- A camera gimbal hangs from a rover's crossbar on four rubber mounts. This piece joins the mounts to the bar.
- Bar: 20 mm wide, with a 6 mm T-slot along the middle of its underside for M5 slot nuts; the slot is 6 mm deep.
- Rubber mounts: 8 mm diameter, 18 mm high, M3 threads 6 mm deep. They stand at the corners of a rectangle, 54 mm across the bar and 76 mm along it, centred under the bar.
- Their screws must be reachable from above.
- Hanging mass: about 0.5 kg; allow five times that in shocks.
- Sun and dust.
- Three a year.

All the joints lie in one plane, so this is a flat plate, cut by laser from 3.04 mm 5052, tumbled and powder coated.

It measures 70 x 94 mm, which leaves 8 mm outside the rubber mounts' centres across the bar and 9 mm along it. Their 3.4 mm holes lie 17 mm beyond the bar's edges, so a key reaches the M3 screws from above. An M3 x 8 screw enters the mount by 5 mm of its 6.

Two 5.5 mm holes on the centreline, 60 mm apart, take M5 x 8 screws up into the bar's slot; that spacing keeps the plate from twisting.

A shock of 0.5 × 9.81 × 5 = 25 N is about 6 N a corner, very little for this thickness. The long sides are waisted to 46 mm in the middle, where nothing is fastened, to save weight.

The part in FreeCAD (millimetres):

```python
"""Gimbal top plate."""

import FreeCAD as App
import Part
from FreeCAD import Vector

SHEET = 3.04
CLEAR = {3: 3.4, 4: 4.5, 5: 5.5, 6: 6.6, 8: 9}  # clearance holes, ISO 273
BUFFERS = (54, 76)
GIMBAL_PLATE = (70, 94)


def corners(dx, dy):
    return [(sx * dx / 2, sy * dy / 2) for sx in (-1, 1) for sy in (-1, 1)]


holes = [(CLEAR[5], 0, y) for y in (-30, 30)]

plate = Part.makeBox(*GIMBAL_PLATE, SHEET, Vector(-GIMBAL_PLATE[0] / 2, -GIMBAL_PLATE[1] / 2, 0))
upright = [e for e in plate.Edges if e.BoundBox.ZLength > SHEET / 2]
plate = plate.makeFillet(8, upright)

waist = Part.makeCylinder(30, SHEET + 2, Vector(GIMBAL_PLATE[0] / 2 + 18, 0, -1))
cutters = [waist, waist.mirror(Vector(0, 0, 0), Vector(1, 0, 0))]
for d, x, y in holes + [(CLEAR[3], x, y) for x, y in corners(*BUFFERS)]:
    cutters.append(Part.makeCylinder(d / 2, SHEET + 2, Vector(x, y, -1)))

result = plate.cut(cutters).removeSplitter()
Part.show(result)
```
